Design the ledge that seals and holds down the sloping end of a carrier's steel deck, which falls by 10°. Distances run down the slope from its start, 361 mm from the vehicle's middle: the tub wall's inside is 206 mm to each side there and 177 mm at the end wall, 73 mm down, with corners of about 47 mm radius; a recess for sensors cuts in from the end to 30 mm, 150 mm wide at its back and 184 mm at the wall. Three bosses of 14 mm shank stand at 12.5 mm on the centreline and at 55 mm, 127 mm to each side. Switch blocks up to 36 mm wide sit behind the end wall 121 mm off centre, and their leads drop in from above, 0 to 21 mm down the slope. The deck may press with 950 N. Yearly need: 300.

This ledge has to follow the wall and the recess closely and still leave a way down to the switches. It is cut by laser from 4.76 mm S235 and welded in at the deck's slope, so it needs no bend of its own.

Two bays, 70 mm wide and 98 to 168 mm off centre, are open toward the vehicle's middle and reach 38 mm down the slope. The switch leads drop through them, and they take out weight. Outside the bays the strip runs on unbroken round the recess and the corners, so the foam on it seals without a gap.

The outer bosses lie beyond the bays, with 10 mm of steel between hole and bay. The middle boss has nearly 11 mm toward the recess and 4 mm toward the slope's start. All three holes are 14.3 mm, which leaves the bosses 0.3 mm to settle before welding.

The part in CadQuery (millimetres):

```python
"""End rim. Carries the gasket and three lid bosses."""

import math
import cadquery as cq

WALL = 3.04
DECK_T = 4.76
HALF_L, HALF_W = 435, 240
KNEE_X, TAPER = 285, 22  # where the sides turn in, and by what angle
CORNER_R = 50
RECESS_X = 393
RECESS_Y = 73
FLARE = 22
PILLAR_Y = 121
FOLD_X, SLOPE, FOLD_R = 360, 10, 4  # both ends are bent down
END_SCREWS = [(373, 0), (415, -127), (415, 127)]
GASKET_GAP = 3.4
RIM_BAY = (38, 98, 168)  # lightens an end rim and opens the way to the switches: depth, inner and outer edge
LID_BOSS_D = 14
WELD_PLAY = 0.3  # round a boss that is welded into a laser-cut hole
sin, cos, tan = (lambda a, f=f: f(math.radians(a)) for f in (math.sin, math.cos, math.tan))
SLOPE_X = FOLD_X + FOLD_R * sin(SLOPE)  # where the sloping end starts


def half_width(x, inset=0):
    """Half width of the tub at x, where its sides turn in."""
    return HALF_W - (x - KNEE_X) * tan(TAPER) - inset / cos(TAPER)


def flank(x, inset=0):
    """Half width of a recess at x."""
    return RECESS_Y + (x - RECESS_X) * tan(FLARE) + inset / cos(FLARE)


def down_slope(x, depth=0):
    """Distance along the lid's sloping end to the place above x, so deep under the lid."""
    return (x - SLOPE_X + depth * sin(SLOPE)) / cos(SLOPE)


def end_plate(inset, start, thickness, depth=0):
    """A sloping end with its notch, laid flat."""
    end, back = HALF_L - inset, RECESS_X - inset
    side = [(start, half_width(FOLD_X + start, inset)), (down_slope(end, depth), half_width(end, inset)),
            (down_slope(end, depth), flank(end, inset)), (down_slope(back, depth), flank(back, inset))]
    notch_x = side[3][0]
    return (
        cq.Workplane("XY")
        .polyline([(x, -y) for x, y in side] + side[::-1])
        .close()
        .extrude(thickness)
        .edges("|Z")
        .filter(lambda e: e.Center().x > notch_x + 1 and abs(e.Center().y) > PILLAR_Y)
        .fillet(CORNER_R - inset + 1)
        .edges("|Z")
        .filter(lambda e: abs(e.Center().x - notch_x) < 0.1)
        .fillet(WALL + inset)
    )


END_HOLES = [(down_slope(x), y) for x, y in END_SCREWS]  # on a sloping end
thickness = DECK_T
hole = LID_BOSS_D + WELD_PLAY
start = 1
depth = GASKET_GAP

deep, inner, outer = RIM_BAY
bay_y = (inner + outer) / 2
bays = (
    cq.Workplane("XY")
    .pushPoints([(0, -bay_y), (0, bay_y)])
    .box(2 * deep, outer - inner, thickness, centered=(True, True, False))
    .edges("|Z")
    .fillet(10)
)
holes = cq.Workplane("XY").pushPoints(END_HOLES).circle(hole / 2).extrude(thickness)

result = end_plate(WALL, start, thickness, depth).cut(bays).cut(holes)
```
